This bracket ties a lift's ball nut to its carriage plate. Take the origin on the screw's axis, at the face where the nut's flange bears from below.

The nut's body is 40 mm across and points upward. Its flange has four M6 screws on a 51 mm circle, at 45° to the plate. The plate is vertical, 15 mm thick, with its face 100 mm from the axis. M10 x 35 screws come through it, and there is room on it for a foot 60 mm wide and 120 mm high.

The screw pushes with 2.6 kN in normal running and 7 kN at worst, both ways. The nut must stay square to its screw, or it wears. At the top of the stroke a bearing unit hangs over the bracket: from 70 mm above the origin upward, nothing may come within 45 mm of the axis. One per machine, 300 a year.

The force acts 100 mm from the plate, so 7 kN makes 700 N m. A plain angle would nod; a tall solid wedge resists that. Its foot is 120 mm high, and its nose only 30 mm, so it slips under the bearing unit: at 70 mm up, the sloping back is 50 mm from the axis.

The profile is flame cut from thick S235 plate, with stock left on foot and seat. Both are then milled, since their squareness aligns the nut.

Four M10 at heights of 20 and 100 mm hold the foot. When the nut pushes up, the lower pair pulls hardest: 700 N m × 0.1/(0.1² + 0.02²) = 6.7 kN, or 3.4 kN a screw. Two 8 mm dowels at mid height keep the aligned position; their holes are reamed together with the plate. Where the nose meets the wedge, 7 kN × 30 mm on a 60 x 30 mm section gives 23 MPa.

The part in OpenSCAD (millimetres):

```openscad
// Nut bracket. Its origin is on the ball screw's axis..

$fn = 96;
eps = 0.5;

PEDESTAL = 200;
PEDESTAL_Y = -287;
RAIL_PAD = [30, 12];
BLOCK = [48, 84, 40];
SCREW_AT = [145, -235];
NUT_D = 40;  // SFU2505
NUT_PCD = 51;
BRACKET_W = 60;
BRACKET_H = 120;
BRACKET_T = 30;
BRACKET_NOSE = [-36, 30];
BRACKET_CROWN = 25;
BRACKET_FILLET = 10;
BRACKET_HOLES = [18, 40];
BRACKET_SCREW_D = 10;
BRACKET_DOWEL_D = 8;
BRACKET_DOWEL_SEAT = 17;
NUT_TAP = 16;
BRACKET_TAP = 26;

PEDESTAL_REAR = PEDESTAL_Y + PEDESTAL / 2;
RAIL_Y = PEDESTAL_REAR + RAIL_PAD[1];
CARRIAGE_Y = RAIL_Y + BLOCK[2];
NUT_SCREW_D = 6;

nose = BRACKET_NOSE[0];
knee = BRACKET_NOSE[1];
foot = CARRIAGE_Y - SCREW_AT[1];

function unit(v) = v / norm(v);

// The arc that rounds a corner of a counterclockwise outline, inner or outer.
function fillet(before, corner, after, r) =
    let (
        u = unit(before - corner),
        v = unit(after - corner),
        turn = 180 - acos(u * v),
        out = -unit(u + v),
        centre = corner - out * r / cos(turn / 2),
        middle = atan2(out[1], out[0]),
        way = -sign(cross(u, v)),
        n = ceil($fn * turn / 360)
    )
    [for (i = [0:n])
        let (a = middle + way * turn * (i / n - 0.5))
        centre + r * [cos(a), sin(a)]];

// A hole along +z from the face at z = 0.
module drill(d, depth) {
    translate([0, 0, -eps])
        cylinder(d = d, h = depth + eps);
}

// From the side.
module bracket_outline() {
    crown = [foot - BRACKET_CROWN, BRACKET_H];
    bend = [knee, BRACKET_T];
    tip = [nose, BRACKET_T];
    polygon(concat(
        [[nose, 0], [foot, 0], [foot, BRACKET_H]],
        fillet([foot, BRACKET_H], crown, bend, BRACKET_FILLET),
        fillet(crown, bend, tip, BRACKET_FILLET),
        fillet(bend, tip, [nose, 0], BRACKET_FILLET)
    ));
}

// The nut's bore, countersunk at its seat.
module nut_bore() {
    drill(NUT_D, BRACKET_T + eps);
    translate([0, 0, -eps])
        cylinder(r1 = NUT_D / 2 + 0.5 + eps, r2 = NUT_D / 2, h = 0.5 + eps);
}

module nut_screws() {
    for (a = [45, 135, 225, 315])
        rotate([0, 0, a])
            translate([NUT_PCD / 2, 0, 0])
                drill(NUT_SCREW_D, NUT_TAP);
}

module bracket_screws() {
    for (x = [-1, 1], y = [-1, 1])
        translate([x * BRACKET_HOLES[0], y * BRACKET_HOLES[1], 0])
            drill(BRACKET_SCREW_D, BRACKET_TAP);
}

module bracket_dowels() {
    for (x = [-1, 1])
        translate([x * BRACKET_HOLES[0], 0, 0])
            drill(BRACKET_DOWEL_D, BRACKET_DOWEL_SEAT);
}

difference() {
    rotate([90, 0, 90])
        linear_extrude(height = BRACKET_W, center = true)
            bracket_outline();
    nut_bore();
    nut_screws();
    translate([0, foot, BRACKET_H / 2])
        rotate([90, 0, 0]) {
            bracket_screws();
            bracket_dowels();
        }
}
```
